The wheel motors of a table tennis robot stand out from its head, and each needs a cover that keeps fingers and stray balls away; with three on a machine, that makes 3,000 a year. The cover stands on a flat plastic guard with a 36.6 mm hole, through which the motor, 36 mm across, rises 23.5 mm above the guard. Two M3 pan-head screws, 5.6 mm across the head, hold it from outside, 29 mm from the motor's axis at ±75°. The motor's 3 mm lead leaves along the guard's face at +125° on some wheels and −125° on others. Balls of 2.7 g may strike the cover at full playing speed.

ABS takes knocks from balls and comes out of the mould with its finished surface. The cover is a tapered cup with a 2 mm wall, 57 mm across at the foot and 35 mm at the top. The side leans in by nearly 8°, so it leaves the tool freely.

At 58.5 mm high, it has about 32 mm of air above the motor and about 5 mm round it at the motor's end.

The screws lie just outside the foot's edge, so two small lugs, 2.5 mm thick, reach out to them. Above each lug a flute, 6.4 mm wide at its foot, is sunk into the side for the screw's head and the driver. The wall follows the flute inward at 1.6 mm.

Notches in the rim, 4.4 mm wide, lie at both +125° and −125°. One passes the lead and the other stays empty, so a single moulding serves all three wheels.

CAD program (FreeCAD, mm):

```python
"""Motor cone."""

import math

import FreeCAD as App
import Part
from FreeCAD import Vector

CLEAR = {3: 3.4, 4: 4.5, 5: 5.5, 8: 9}  # clearance holes by thread
WALL = 2.5  # thickness of the lugs and the top
DRAFT = 1
PLATE_R = 33
CONE = [(28.5, 0), (22.3, 46), (17.6, 58.5)]  # radius at each height
CONE_WALL, CONE_SCREW_R, CONE_SCREW_ANGLE, CONE_FLUTE, CONE_NOTCH_ANGLE = 2, 29, 75, 3.2, 125
CONE_SCREWS = [(CONE_SCREW_R * math.cos(math.radians(a)), CONE_SCREW_R * math.sin(math.radians(a))) for a in (-CONE_SCREW_ANGLE, CONE_SCREW_ANGLE)]
SLOPE = math.tan(math.radians(DRAFT))


def both_sides(points):
    """The right half of an outline, closed by its mirror image."""
    return [*points, *[(-x, y) for x, y in points[::-1]]]


def stacked_cones(sections, radius):
    """Two cones through the (radius, height) sections, with the top edge rounded."""
    (ra, za), (rb, zb), (rc, zc) = sections
    lower = Part.makeCone(ra, rb, zb - za, Vector(0, 0, za))
    upper = Part.makeCone(rb, rc, zc - zb, Vector(0, 0, zb))
    body = lower.fuse(upper).removeSplitter()
    rim = [e for e in body.Edges if abs(e.CenterOfMass.z - zc) < 1e-4]
    return body.makeFillet(radius, rim)


def cone_skin():
    skin = stacked_cones(CONE, 1.5)
    top = Vector(0, 0, CONE[-1][1] - 0.6)
    groove = Part.makeCone(10.4, 11, 0.6, top).cut(Part.makeCone(8, 7.4, 0.6, top))
    skin = skin.cut(groove)
    for x, y in CONE_SCREWS:
        skin = skin.fuse(Part.makeCylinder(PLATE_R - CONE_SCREW_R, WALL, Vector(x, y, 0)))
    skin = skin.removeSplitter()
    for x, y in CONE_SCREWS:
        skin = skin.cut(Part.makeCone(CONE_FLUTE, CONE_FLUTE + 30 * SLOPE, 30, Vector(x, y, WALL)))
    return skin.removeSplitter()


(r0, _), (r1, z1), (r2, z2) = CONE
room = stacked_cones([(r0 - CONE_WALL, 0), (r1 - CONE_WALL, z1 - 0.4), (r2 - CONE_WALL + 0.6, z2 - WALL)], 1)
for x, y in CONE_SCREWS:
    room = room.cut(Part.makeCone(CONE_FLUTE + 1.6, CONE_FLUTE + 1.6 + 34 * SLOPE, 34, Vector(x, y, 0)))

cone = cone_skin().cut(room)
for x, y in CONE_SCREWS:
    cone = cone.cut(Part.makeCylinder(CLEAR[3] / 2, WALL, Vector(x, y, 0)))

points = [Vector(r0 - 5, y, z) for y, z in both_sides([(2.2, 0), (1.9, 5.5)])]
notch = Part.Face(Part.makePolygon([*points, points[0]])).extrude(Vector(8, 0, 0))
corners = [e for e in notch.Edges if abs(e.CenterOfMass.z - 5.5) < 1e-4 and abs(e.Length - 8) < 1e-4]
notch = notch.makeFillet(1.6, corners)
for angle in (-CONE_NOTCH_ANGLE, CONE_NOTCH_ANGLE):  # one notch passes the motor's lead, the other stays empty
    cone = cone.cut(notch.rotated(Vector(0, 0, 0), Vector(0, 0, 1), angle))

result = cone.removeSplitter()
Part.show(result)
```
